When a robot's column overruns its range, a solid pin under it must catch a loose stop ring and drag it into a buffer.

- The pin sits in a 54 mm bore, 61 mm deep, in the column's cast-iron underside, 255 mm from the turning axis. That underside is the datum.
- The ring's block has flat flanks 34 mm either side of its middle. Its top lies 51 mm below the datum.
- Fixed parts start 80 mm below the datum, and the pin passes over them.
- Pin and block may not touch until they are within 16° of each other.
- Force: 79 kN sideways, from either side, in a crash.
- 120 a year. It must never work loose.

Bending decides this part. The block touches the pin between 51 mm below the column and the pin's end, so I take the middle, 64 mm: 79 kN × 64 mm = 5.1 kNm. In the 54 mm seat that makes 5.1 × 10⁶ / 15,460 = 330 MPa. Quenched and tempered 42CrMo4 carries this with reserve; mild steel would bend.

The free end is 60 mm in diameter and 76 mm long. It overlaps the block by 25 mm and clears the fixed parts by 4 mm. With this diameter it meets the block at 14.5°, inside the 16° allowed.

The 60 mm long seat is turned 0.06 mm over the bore and pressed in, so no screw can loosen. The 3 mm shoulder stops it at its depth. It is a plain turned piece, blackened against rust.

CAD program (CadQuery, mm):

```python
"""Striker. z = 0 lies on the column's underside, and z points down from it, toward the free end."""

import cadquery as cq

EDGE = 0.5
TIGHT = 0.03
STRIKER_D, STRIKER_LENGTH, STRIKER_SEAT, STRIKER_DEPTH = 60, 76, 54, 60

seat = (
    cq.Workplane("XY")
    .circle(STRIKER_SEAT / 2 + TIGHT)
    .extrude(-STRIKER_DEPTH)
    .faces("<Z")
    .edges()
    .chamfer(EDGE)
)

result = (
    cq.Workplane("XY")
    .circle(STRIKER_D / 2)
    .extrude(STRIKER_LENGTH)
    .edges("%CIRCLE")
    .chamfer(EDGE)
    .union(seat)
)
```
